A height-adjustable pipe stand has a beam resting on two screw jacks. This pin joins one of the beam's plates to the steel block on top of a jack.

Distances run along the pin's axis from the block's end face.

- Block: a 24 mm seat, 10 mm deep, then an M16 thread that ends 38.5 mm deep.
- Beam plate: from 0.5 to 6.5 mm outside the block. Its hole is 24.5 mm round at one jack and a 24.5 x 44.5 mm slot at the other.
- A washer, 44 mm across and 4 mm thick, lies against the plate.
- The beam rocks 12.9° each way and slides along the slot, so the plate must stay free.
- Load: 8 kN across the pin at the plate, 1.1 kN outward along it.
- A hand star turns below, its top 41 mm under the pin's axis.
- Welding shop, with grinding dust.
- 1,200 a year.

The plate has to carry load and still rock, so the pin must not clamp it. It tightens on its own shoulder at the bottom of the block's seat instead. Thread locker on the M16 thread keeps it from working loose as the beam rocks on it. From shoulder to head is 20.75 mm, which puts the head 10.75 mm outside the block. Plate and washer reach 10.5 mm, so 0.25 mm stays free.

The 23.96 mm journal sits 10 mm deep in the 24 mm seat, so the side load goes into the seat and not the thread. On the plate it presses with 8,000 N / (23.96 x 6 mm) = 56 MPa.

A 13 mm relief, 4 mm long, lets the shoulder seat fully. The M16 thread ends 34 mm deep, 4.5 mm short of the end of the hole's thread. The 42 mm head backs the washer across the slot and passes 20 mm above the star.

It is turned from C45 bar, with spanner flats milled 38 mm apart, and zinc plated against rust.

The model, in build123d:

```python
"""Beam pin, from the underside of its head, with the thread toward -z. The block's end face is at z = -10.75."""

from build123d import *

PLATE = 6
EDGE = 0.5
BEAM_GAP = 106
BEAM_SIDE = BEAM_GAP / 2 + PLATE
PIVOT_D = 24
PIVOT_THREAD = 16
EYE_L = BEAM_GAP - 1
PIVOT_HEAD, PIVOT_HEAD_H, PIVOT_HEAD_R, PIVOT_FLATS = 42, 10, 3, 38
PIVOT_WASHER = 4
PIVOT_PLAY = 0.25
PIVOT_RELIEF = 4
PIVOT_NECK = 13
PIVOT_POINT = 1.5
PIVOT_END = 24
PIVOT_JOURNAL, PIVOT_SEAT = PIVOT_D - 0.04, 10  # each pin is tightened on its shoulder in the eye, and leaves the plates free
PIVOT_Y = BEAM_SIDE + PIVOT_PLAY + PIVOT_WASHER
PIVOT_SHANK = PIVOT_Y - EYE_L / 2 + PIVOT_SEAT
PIVOT_L = PIVOT_SHANK + PIVOT_END
FOOTED = (Align.CENTER, Align.CENTER, Align.MIN)


def rod(d, z0, z1, mode=Mode.ADD):
    """A round length on the z axis of the part in hand."""
    add(Solid.make_cylinder(d / 2, z1 - z0, Plane.XY.offset(z0)), mode=mode)


head_d = PIVOT_HEAD
head_h = PIVOT_HEAD_H
head_r = PIVOT_HEAD_R
flats = PIVOT_FLATS
collar = 0

with BuildPart() as pin:
    rod(head_d, 0, head_h)
    fillet(pin.edges().sort_by(Axis.Z)[-1], head_r)
    rod(PIVOT_JOURNAL, -PIVOT_SHANK, 0)
    chamfer(pin.edges().sort_by(Axis.Z)[0], EDGE)
    rod(PIVOT_NECK, -PIVOT_SHANK - PIVOT_RELIEF, -PIVOT_SHANK)  # thread relief
    rod(PIVOT_THREAD, -PIVOT_L, -PIVOT_SHANK - PIVOT_RELIEF)
    chamfer(pin.edges().sort_by(Axis.Z)[0], PIVOT_POINT)
    with Locations((0, 0, collar)), GridLocations(flats + head_d, 0, 2, 1):  # spanner flats
        Box(head_d, head_d, head_h, align=FOOTED, mode=Mode.SUBTRACT)

result = pin.part
```
